- Steel body of a free-running, barrel-shaped roller that carries a heavy vehicle on the floor.
- Datum: the roller's middle, on its axis.
- A polyurethane tread is bonded round it. Outside, the tread is 115 mm across in the middle, 82.6 mm at ±130 and 63 mm at its ends, ±156. It must be at least 18 mm thick in the middle and 9 mm at ±130, and wrap round the core's ends.
- It turns on two taper roller bearings, 55 mm outside, placed from 131 to 145 mm out on each side. Each cage needs a free space of 49 mm diameter, 3 mm deep, behind its cup.
- A 55 mm seal sits outside each bearing, up to 150.5 mm.
- A 35 mm fixed axle runs through.
- 29.4 kN across the axis, anywhere within ±130.
- 864 a year.

At 864 a year the amount of steel turned to chips counts, so the core starts as thick S355 tube with a 45 mm bore and most of that bore stays as it is. Each half is turned with its bearing seat in one chucking, which keeps the seat true to the outside.

The outside follows the tread at a distance: 76 mm across over the middle 100 mm, tapering to 63 mm at ±128 and 61 mm at the ends. That leaves 19.5 mm of tread in the middle and just under 10 mm at ±130. The core stops at ±152, so the tread can close round its ends.

With the load in the middle, 29.4 kN x 276 / 4 = 2 kNm bends it at 54 MPa. Each seat is bored 0.08 mm under the bearing's 55 mm, so the cup can't creep, and runs on outward to hold the seal. A step of 49 mm behind it frees the cage. The outside is blasted and primed for the bond.

The model, in CadQuery:

```python
"""Roller core."""

import cadquery as cq

CORE_HALF = [(38, 50), (31.5, 128), (30.5, 152)]
ROLLER_BEARING, ROLLER_BEARING_AT = (35, 55, 14, 11.5), 131  # 32907: bore, outside, width, and width of the cup
CORE_TUBE_BORE, CAGE_ROOM = 45, (49, 3)  # diameter and depth of the room that a 32907's cage needs behind its cup
SHRUNK = 0.08
EDGE = 0.5


def both_halves(half):
    return [*[(r, -z) for r, z in half[::-1]], *half]


CORE, CORE_END = both_halves(CORE_HALF), CORE_HALF[-1][1]
CUP_SEAT, CAGE_FLOOR = ROLLER_BEARING[1] - SHRUNK, ROLLER_BEARING_AT - CAGE_ROOM[1]
CORE_BORE = both_halves([
    (CORE_TUBE_BORE / 2, CAGE_FLOOR - EDGE),
    (CORE_TUBE_BORE / 2 + EDGE, CAGE_FLOOR),
    (CAGE_ROOM[0] / 2, CAGE_FLOOR),
    (CAGE_ROOM[0] / 2, ROLLER_BEARING_AT - EDGE),
    (CAGE_ROOM[0] / 2 + EDGE, ROLLER_BEARING_AT),
    (CUP_SEAT / 2, ROLLER_BEARING_AT),
    (CUP_SEAT / 2, CORE_END - EDGE),
    (CUP_SEAT / 2 + EDGE, CORE_END),
])

result = (
    cq.Workplane("XZ")
    .polyline(CORE + CORE_BORE[::-1])
    .close()
    .revolve(360, (0, 0, 0), (0, 1, 0))
)
```
